Job: a small dark cap that makes a dummy joint look like a pivot. Nine go on each figure, at knees, ankles and one elbow, so 54 a year.

Each sits in a pocket that the limb's designer will cut to your outline. The pocket's flat floor lies 6.5 mm under the skin at its middle, except on one side of one knee, where it is 3.6 mm. The tightest limb is an ankle of about 39 mm radius, so the skin falls away fast to either side.

On the smallest limb there is room for 42 mm of width and 30 mm of height. The cap should stand slightly proud at every place and read as a separate part from several metres. It carries no load, and once fitted it stays. Indoors, touched only when dusted.

One shape has to suit nine places of different curvature, so the cap has a flat back and a gently domed front. It is sintered in PA12 along with other small pieces, filled, painted black and glued into its pocket.

The outline is a 36 mm circle cut off flat below, 24 mm high. The flat gives it a clear way up: the eight on the legs sit with the flat below, the one at the elbow with the flat above.

At its crown it is 8 mm thick: 1.5 mm proud in the usual pocket and 4.4 mm in the shallow one. The front is part of a ball of 55 mm radius, flatter than the ankle. The edge is still about 5 mm high, while the ankle's skin there has dropped to little more than 2 mm above the pocket's floor, so the cap's rim shows all along its sides. It is solid, because at this size hollowing would save next to nothing.

The model, in CadQuery:

```python
"""Pivot cap."""

import cadquery as cq

PIVOT_W = 36
PIVOT_H = 24
PIVOT_T = 8
PIVOT_CROWN = 55

outline = cq.Workplane("XY").rect(2 * PIVOT_W, PIVOT_H).extrude(PIVOT_T)
crown = cq.Workplane("XZ", origin=(0, -3, PIVOT_T - PIVOT_CROWN)).sphere(PIVOT_CROWN)

cap = (
    cq.Workplane("XY")
    .center(0, PIVOT_H / 2 - PIVOT_W / 2)
    .circle(PIVOT_W / 2)
    .extrude(PIVOT_T)
    .intersect(outline)
    .intersect(crown)
)

result = cap
```
